Each digit of a sensing glove spreads on a hinge at the back of the hand, and this block joins that hinge to the glove's base; 1,000 are needed a year. With the hinge axis as Z, its middle as origin and +Y toward the digit, a 7 mm wide hub turns in two flanged ball bearings (7 mm outside, 3 wide, 130 N static, flanges at z = ±5.9), its stop ears reach 8.1 mm sideways and land on a flat at y = -3.2, and an 11.5 mm square sensor cover lies on z = 5.9 with M1.6 screws at (-3.9, 3.9) and (3.9, -3.9). The base offers a seat at z = 5.9 behind y = -6, between ribs 19 mm apart, with M2 screws at (4.5, -8.7) and (-4.5, -14) and 2.5 mm dowels at (-4.5, -8.7) and (4.5, -14), and a finger pad 117 mm ahead takes 10 N in any direction.

The hub's ears swing out past the block, so the hinge needs a fork that is open at the front and at both sides. I mill it from 7075-T6: one straight cut leaves two cheeks 1.8 mm thick and 8.2 mm apart, and its floor at y = -3.2 is the stop.

Both bearing seats go through in line. The bearings' middles end up 10.4 mm apart, so 10 N at 117 mm tilts them with 1,170 / 10.4 = 113 N each. That is inside 130 N. A push aslant against a stop adds the stop's reaction and brings one bearing to about 140 N, a small overload that has to be tested, so the block must not get thinner.

Behind the fork only a foot is left, 14 mm wide and 3 mm thick, back to y = -16.5. Three millimetres give an M2 thread one and a half diameters. The dowel holes are 0.02 mm under size, so the dowels stay in the block when it is lifted off. A 5 mm hole between the four lightens the foot.

The part in build123d (millimetres):

```python
"""Root block."""

from build123d import *

INNER = 3.5  # half the width of the hub
GAP = 4.1  # half the room between two cheeks
OUTER = 5.9  # outer face of a fork's cheek
BLEND = 2.1  # inside corners, for a 4 mm cutter
BLOCK, BLOCK_R = 11.5, 1.5
FLOOR = 3.2  # from a sensed pivot to the floor of its fork
COVER_SCREW, COVER_TAPPED = 3.9, (2.6, 3.2)
LEAD_IN = 0.3
BEARING_D = 7
BEARING_BOND = 0.03
ROOT_WIDE = 14
TAIL = 16.5
TAIL_T = 3
TAIL_WINDOW = 5, -12  # lightens the foot
TAIL_HOLES = (4.5, -8.7, -14)
DOWEL_D = 2.5
DOWEL_GRIP = 0.02
M16 = 1.6
M2 = 2.0
TAP_DRILL = 1.25


def turn(angle):
    return Rot(0, 0, angle)


def at(frame, *point):
    """A point of that frame, in the frame's parent."""
    return (frame * Pos(*point)).position


def discs(radius, *centres):
    with BuildSketch() as outline:
        with Locations(*centres):
            Circle(radius)
    return outline.sketch


def blended(*shapes, radius=BLEND):
    """The shapes as one outline, its inside corners rounded for the cutter."""
    with BuildSketch() as outline:
        add(shapes)
        offset(amount=radius)
        offset(amount=-radius)
    return outline.sketch


def block(skew=0):
    with BuildSketch() as outline:
        RectangleRounded(BLOCK, BLOCK, BLOCK_R, rotation=skew)
    return outline.sketch


def slot(start, end, half=GAP, low=-FLOOR, high=BLOCK, radius=BLEND):
    """The room between the two cheeks, milled along Y."""
    with BuildPart() as room:
        with BuildSketch(Plane.XZ.offset(-high)):
            with Locations(((start + end) / 2, 0)):
                RectangleRounded(end - start, 2 * half, radius) if radius < half else SlotOverall(end - start, 2 * half)
        extrude(amount=high - low)
    return room.part


def cover_screws(skew):
    return [at(turn(skew), s * COVER_SCREW, s * COVER_SCREW) for s in (1, -1)]


def revolved(*points):
    with BuildPart() as piece:
        with BuildSketch(Plane.XZ):
            Polygon(*points, align=None)
        revolve(axis=Axis.Z)
    return piece.part


def seats(d, *centres, half=INNER):
    """Reamed through holes with a lead-in at both mouths."""
    r = d / 2
    seat = revolved((0, -half), (r + LEAD_IN, -half), (r, LEAD_IN - half), (r, half - LEAD_IN), (r + LEAD_IN, half), (0, half))
    return [Pos(Vector(c)) * seat for c in centres or [(0, 0)]]


def sensor_holes(skew):
    """Two bearing seats in line, and the tapped holes of the cover."""
    with BuildPart() as holes:
        add(seats(BEARING_D + BEARING_BOND, half=OUTER))
        for d, deep in zip((M16, TAP_DRILL), COVER_TAPPED):
            with BuildSketch(Plane.XY.offset(OUTER)):
                add(discs(d / 2, *cover_screws(skew)))
            extrude(amount=-deep)
    return holes.part


def tail_screws(hand=1):
    x, near, far = TAIL_HOLES
    return [(hand * x, near), (-hand * x, far)]


def tail_dowels():
    return tail_screws(-1)


def rectangle(x0, x1, y0, y1):
    with BuildSketch() as outline:
        with Locations((x0, y0)):
            Rectangle(x1 - x0, y1 - y0, align=Align.MIN)
    return outline.sketch


with BuildPart() as root:
    with BuildSketch(mode=Mode.PRIVATE) as outline:
        add(rectangle(-ROOT_WIDE / 2, ROOT_WIDE / 2, -TAIL, -FLOOR + BLOCK_R))
        fillet(outline.vertices(), BLOCK_R)
    extrude(blended(outline.sketch, block()), amount=OUTER, both=True)
    with BuildSketch(Plane.XY.offset(OUTER - TAIL_T)):
        add(rectangle(-BLOCK, BLOCK, -TAIL, -BLOCK / 2))
    extrude(amount=-BLOCK, mode=Mode.SUBTRACT)
    add([slot(-BLOCK, BLOCK), sensor_holes(90)], mode=Mode.SUBTRACT)
    for d, places in ((M2, tail_screws()), (DOWEL_D - DOWEL_GRIP, tail_dowels()), (TAIL_WINDOW[0], [(0, TAIL_WINDOW[1])])):
        with Locations(*places):
            Hole(d / 2)

result = root.part
```
